A bought air gripper that takes the runner out of an injection mould must hang 80 mm below a holder on a robot's arm, and the setter must be able to turn it and shift it in height for each mould. Its round shank is 16 mm in diameter and 30 mm long, pointing up; the holder has four M4 clearance holes on 26 x 20 mm, centred on the shank's axis. Gripper and runner weigh 0.7 kg and pull with about 80 N when the arm accelerates hardest. The yearly need is 200.

The shank needs a close round bore, and the holder needs four threads around it. Both suit a constant section, so I saw the post from a 6063 extrusion of 36 x 30 mm with a 16.3 mm bore already in it. That leaves only cutting to 80 mm, drilling and tapping.

Two M5 set screws, 8 and 22 mm from the lower end, press on the shank from one side. Both bear on it when it is fully in, and two points keep it from rocking. Loosened, they free height and angle together, with no marks to line up. The setter may lower the gripper by up to 5 mm from fully in; further down, the upper screw misses the shank, and the lower one alone lets it rock. The bore's 0.15 mm of play all round lets the shank slide by hand.

The four M4 threads in the upper end are 12 mm deep, with 3 mm of wall to the outside and 6 mm to the bore. At 80 N each carries about 20 N, so they are sized for handling. Shallow grooves run along two of the faces.

CAD program (build123d, mm):

```python
"""Gripper stalk."""

import math
from build123d import *

X = Vector(1, 0, 0)
Z = Vector(0, 0, 1)
CUT = Mode.SUBTRACT


def both(half, middle=0):
    return [middle - half, middle + half]


def grid(xs, ys, zs):
    """Every point of a pattern; each coordinate is a number or a list."""
    xs, ys, zs = (v if isinstance(v, (list, tuple)) else [v] for v in (xs, ys, zs))
    return [Vector(x, y, z) for x in xs for y in ys for z in zs]


def moved(points, by):
    return [p + by for p in points]


PITCH = {3: 0.5, 4: 0.7, 5: 0.8, 6: 1, 8: 1.25, 10: 1.5, 12: 1.75, 16: 2}
STALK_W, STALK_D, STALK_L, SHANK_D = 36, 30, 80, 16
STALK_ENDS, STALK_SET = grid(both(13), both(10), 0), [8, 22]


def outline(corners):
    """A closed wire through (u, v) corners; a third number rounds that corner."""
    points, ends = [Vector(*c[:2]) for c in corners], []
    edges = []
    for k, here in enumerate(points):
        radius = corners[k][2] if len(corners[k]) > 2 else 0
        if not radius:
            ends.append((here, here))
            continue
        back, on = (points[k - 1] - here).normalized(), (points[(k + 1) % len(points)] - here).normalized()
        half = math.radians(back.get_angle(on)) / 2
        start, end = (here + way * (radius / math.tan(half)) for way in (back, on))
        edges.append(Edge.make_three_point_arc(start, here + (back + on).normalized() * (radius / math.sin(half) - radius), end))
        ends.append((start, end))
    edges += [Edge.make_line(a[1], b[0]) for a, b in zip(ends, ends[1:] + ends[:1]) if (a[1] - b[0]).length > 1e-6]
    return Wire(edges)


def rods(points, way, diameter, length, mode=Mode.ADD):
    with Locations([Plane(p + way * (length / 2), z_dir=way).location for p in points]):
        Cylinder(diameter / 2, length, mode=mode)


def drill(points, way, diameter, depth):
    rods(points, way, diameter, depth, CUT)


def tap(points, way, screw, depth, blind=False):
    """Tapped holes at their major diameter; a blind one has its core hole two pitches deeper."""
    drill(points, way, screw, depth)
    if blind:
        drill(points, way, round(screw - PITCH[screw], 1), depth + 2 * PITCH[screw])


def flute(u, v, du, dv):
    """A shallow groove in the face of a section at (u, v); (du, dv) points out of that face."""
    return Face(outline([(u - 2.5 * dv, v - 2.5 * du), (u - dv - 1.5 * du, v - du - 1.5 * dv), (u + dv - 1.5 * du, v + du - 1.5 * dv), (u + 2.5 * dv, v + 2.5 * du)]))


def stalk_section():
    with BuildSketch() as section:
        RectangleRounded(STALK_W, STALK_D, 1.5)
        Circle(SHANK_D / 2 + 0.15, mode=CUT)
        add([flute(x, side * STALK_D / 2, 0, side) for x in both(6) for side in both(1)], mode=CUT)
    return section.sketch


with BuildPart() as stalk:
    extrude(stalk_section(), STALK_L)
    tap(moved(STALK_ENDS, Z * STALK_L), -Z, 4, 12, blind=True)
    tap(grid(STALK_W / 2, 0, STALK_SET), -X, 5, STALK_W / 2)

result = stalk.part
```
